A stepper motor sticks out sideways from a vice jaw on an engraver, where hands and workpieces pass. It needs a cover.

Datum: the motor's axis at the jaw's side; x outward, y back, z up, mm.
- Motor: 56.4 square, 42 long.
- Fixing points: two M4 threaded spacer ends at x 70, at y −23.6, z 23.6 and y 23.6, z −23.6.
- A 5 mm lead leaves the motor and must exit towards the back through a grommet for a 9 mm hole.
- Room: a fixed upright passes at x 108; a table lies 61 above the axis, a swivel base 59 below.
- Load: knocks and the lead's pull.
- It must come off without loosening the motor.
- Yearly need: 200.

An open box does it: one end and four sides, laser-cut from a single 1.5 mm DC01 blank and folded four times. Corner reliefs keep the bends from tearing, and powder coating finishes it.

Outside it measures 63 x 66 mm. Inside, the motor has 1.8 mm clear at front and back and 3.3 mm above and below. The end stands at 71.5 mm, which leaves 28 mm behind the motor for the lead to turn. The 9 mm grommet hole is in the back wall at x 55, near the middle of that space. The grommet guards the lead but does not grip it, so on its own it would leave the lead's pull to the motor's connection. Before the box goes on, the lead is therefore looped behind the motor and tied to the inner side of the front spacer with a 2.5 mm cable tie, between x 42 and 70. The loop stays slack, so the spacer takes the pull, and the tie's head points inward, clear of the box's walls. The box still slides off, as the lead runs through the grommet.

Two M4 screws through the end hold the box on the spacers, so it comes off with the motor still in place. The rim stops 0.5 mm short of the jaw, so the screws pull on the spacers and not on the sheet. With the vice straight, the upright still passes more than 30 mm away.

The model, in CadQuery:

```python
"""Motor box. Origin: the motor's axis, on the jaw's side."""

import cadquery as cq

SIDES = (-1, 1)
CLEAR = {3: 3.4, 4: 4.5, 5: 5.5, 6: 6.6, 8: 9.0}
SHEET, BEND_R = 1.5, 1.5
FOLD = SHEET + BEND_R
NEMA_PITCH = 47.14
NEMA_FLANGE = 5
NEMA_HOLES = [(u * NEMA_PITCH / 2, v * NEMA_PITCH / 2) for u in SIDES for v in SIDES]
BOX_W, BOX_H, BOX_SPACER, BOX_CABLE = 63, 66, 65, 55

end = NEMA_FLANGE + BOX_SPACER + SHEET
w, h, relief = BOX_W / 2, BOX_H / 2, FOLD + 1.5


def folded(plane, v, span):
    """The end sheet, bent back at -v and v, extruded over a centred span."""
    return (
        cq.Workplane(plane)
        .moveTo(end - relief, -v)
        .lineTo(end - FOLD, -v)
        .tangentArcPoint((end, -v + FOLD), relative=False)
        .lineTo(end, v - FOLD)
        .tangentArcPoint((end - FOLD, v), relative=False)
        .lineTo(end - relief, v)
        .lineTo(end - relief, v - SHEET)
        .lineTo(end - FOLD, v - SHEET)
        .tangentArcPoint((end - SHEET, v - FOLD), relative=False)
        .lineTo(end - SHEET, -v + FOLD)
        .tangentArcPoint((end - FOLD, -v + SHEET), relative=False)
        .lineTo(end - relief, -v + SHEET)
        .close()
        .extrude(span / 2, both=True)
    )


box = folded("XY", w, BOX_H - 2 * relief).union(folded("XZ", h, BOX_W - 2 * relief))

length = end - relief - 0.5
side = cq.Workplane("XY").box(length, SHEET, BOX_H, centered=(False, True, True))
flap = cq.Workplane("XY").box(length, BOX_W - 2 * SHEET - 0.4, SHEET, centered=(False, True, True))
for s in SIDES:
    box = box.union(side.translate((0.5, s * (w - SHEET / 2), 0)))
    box = box.union(flap.translate((0.5, 0, s * (h - SHEET / 2))))

box = box.cut(
    cq.Workplane("YZ", origin=(end, 0, 0))
    .pushPoints(NEMA_HOLES[1:3])
    .circle(CLEAR[4] / 2)
    .extrude(-SHEET)
)
# the grommet only guides the lead; a tie on the front spacer takes its pull
box = box.cut(cq.Workplane("XZ", origin=(BOX_CABLE, w, 0)).circle(9 / 2).extrude(SHEET))

result = box
```
